- Middle member of a jack's leg: it lies along one side of the steel base block and carries an arm at each end, each with a wheel.
- Datum: the block's side face, midway between two M12 bolts of class 12.9, 80 mm apart, 22.5 mm below the block's top. The block is 50 mm high.
- Each bolt runs in a sleeve, 20 mm outside, that bears on the wall next to the block.
- The arms' axes start 67 mm each side of the middle, 22.5 mm out from the face, and splay 37 degrees away from the block. Their section follows this part's.
- Wheel load: 4.6 kN up at worst. The castor's stem is 340 mm along and 228 mm out from the face, and the wheel trails 26 mm from it, any way round.
- Wet floors and knocks. 3,000 a year.

The wheel loads both bend and twist this member, so a closed section suits it: S355 square tube, 45 x 45 x 4 mm, sawn, welded to the arms and painted. At a bolt, with the holes taken off, bending is 4.6 kN x 326 mm / 7,660 mm³ = 196 MPa with the wheel trailing outward along the bar, and torsion adds up to about 80 MPa of shear. The mitres see higher peaks, so they belong in the load test.

Its height also sets the bolt pull. The flat side reaches 17.5 mm above the bolts before the corner radius starts, so with the wheels trailing away from the block each bolt sees 4.6 x 254 / 17.5 = 67 kN. A smaller tube would raise that.

Each end is mitred at 18.5 degrees, half the splay, so bar and arm meet with equal outlines. The longer side lies against the block.

The wall by the block has 13 mm bolt holes. The outer wall has 20.5 mm holes that pass the sleeves, so tightening the bolts does not crush the tube.

The model, in CadQuery:

```python
"""Leg bar. The origin is the tube's centre, 22.5 mm out from the block's face; +y points to the block, z up."""

from math import radians, tan
import cadquery as cq

LEG, LEG_WALL, LEG_R = 45, 4, 5
BAR_HALF = 67
ARM_SPLAY = 37
LEG_BOLT_X = 40
LEG_BOLT_HOLE = 13
SLEEVE_D = 20

length = 2 * (BAR_HALF + LEG)
bore = LEG - 2 * LEG_WALL
slant = LEG * tan(radians(ARM_SPLAY / 2))

# square tube along x
outer = cq.Workplane("XY").box(length, LEG, LEG).edges("|X").fillet(LEG_R)
inner = cq.Workplane("XY").box(length, bore, bore).edges("|X").fillet(LEG_R - LEG_WALL)

# mitred ends, longer on the +y side
mitre = (
    cq.Workplane("XY")
    .polyline([
        (-BAR_HALF + slant, -LEG),
        (BAR_HALF - slant, -LEG),
        (BAR_HALF + slant, LEG),
        (-BAR_HALF - slant, LEG),
    ])
    .close()
    .extrude(LEG, both=True)
)

# sleeve holes through the -y wall, bolt holes through the +y wall
bolts = cq.Workplane("XZ").pushPoints([(-LEG_BOLT_X, 0), (LEG_BOLT_X, 0)])
sleeve_holes = bolts.circle((SLEEVE_D + 0.5) / 2).extrude(LEG)
bolt_holes = bolts.circle(LEG_BOLT_HOLE / 2).extrude(-LEG)

result = outer.cut(inner).intersect(mitre).cut(sleeve_holes).cut(bolt_holes)
```
